- Carries torque from a gear motor to the drive roller of a small walking belt: 2 N m steady, 5 N m peak, at 1,150 rpm.
- Both ends have hexagon sockets, 8.2 mm across flats and 18 mm deep. Their mouths face each other 58.5 mm apart.
- Motor and roller are mounted separately, so their axes won't line up exactly.
- The belt unit is pushed on sideways at assembly and pulled off for service, with no tool reaching the joint.
- Dry, enclosed, under a cover.
- 80 pieces a year.

A plain length of bright C45 hexagon bar, 8 mm across flats, does this with no machining but a chamfer on each end. Its 0.2 mm of play in each socket lets it tilt a little and take up the misalignment. A fixed coupling would need access that isn't there.

At 5 N m the torsional stress is about 5,000 / 96 mm³ = 52 MPa, well within C45.

The socket floors are 58.5 + 2 × 18 = 94.5 mm apart. I saw the bar to 93.5 mm, so it floats by 1 mm in all and never presses on either bearing. Wherever it floats, at least 17 mm of it stays inside each socket. The socket floors hold it captive, so it needs no clip or screw.

The chamfers let the belt unit slide on. Before the roller is on, the bar's free end stands 75.5 mm out of the motor's socket. With square ends it would sag by 0.1 + 75.5 × 0.2 / 18 = 0.9 mm and catch on the rim of the roller's socket, which gives only 0.1 mm a side. So both ends have a 45° chamfer down to a 5 mm face. It takes 1.5 mm off the flats' length, so the bar sags slightly more, by 0.1 + 75.5 × 0.2 / 16.5 = 1.0 mm. The edge of the face then lies 2.5 + 1.0 = 3.5 mm from the socket's axis, inside the socket's flats at 4.1 mm, and the chamfer lifts the bar in. The fitter turns the belt by hand until the flats line up. The corners lose 2.1 mm of their length, so at least 14.9 mm of full hexagon stays engaged.

The model, in CadQuery:

```python
"""Drum shaft."""

import math
import cadquery as cq

TRACK_X = 195
TRACK_IN = 97
DRUM_BEARING, DRUM_FLANGE = (15, 28, 7), (30.5, 1.5)  # flanged ball bearing F6902
DRUM_END = TRACK_IN - DRUM_FLANGE[1] + DRUM_BEARING[2]
TRACK_HEX = 8
TRACK_SOCKET = 18
GUARD_SEAT_X = 34
END_FACE = 5  # diameter that the chamfer leaves on each end of the shaft

TRACK_SHAFT_X = (GUARD_SEAT_X - TRACK_SOCKET + 0.5, TRACK_X - DRUM_END + TRACK_SOCKET - 0.5)


def make_drum_shaft():
    """It floats in the sockets of gear and drum, and so takes up what they stand out of line. Its chamfers lead it into the drum, as its free end sags."""
    length = TRACK_SHAFT_X[1] - TRACK_SHAFT_X[0]
    end = cq.Workplane("YZ").workplane(offset=-length / 2)
    # 45 degree chamfers
    envelope = (
        end.circle(TRACK_HEX)
        .extrude(length)
        .faces("|X")
        .edges()
        .chamfer(TRACK_HEX - END_FACE / 2)
    )
    return (
        cq.Workplane("YZ")
        .workplane(offset=-length / 2)
        .polygon(6, TRACK_HEX / math.cos(math.radians(30)))
        .extrude(length)
        .intersect(envelope)
    )


result = make_drum_shaft()
```
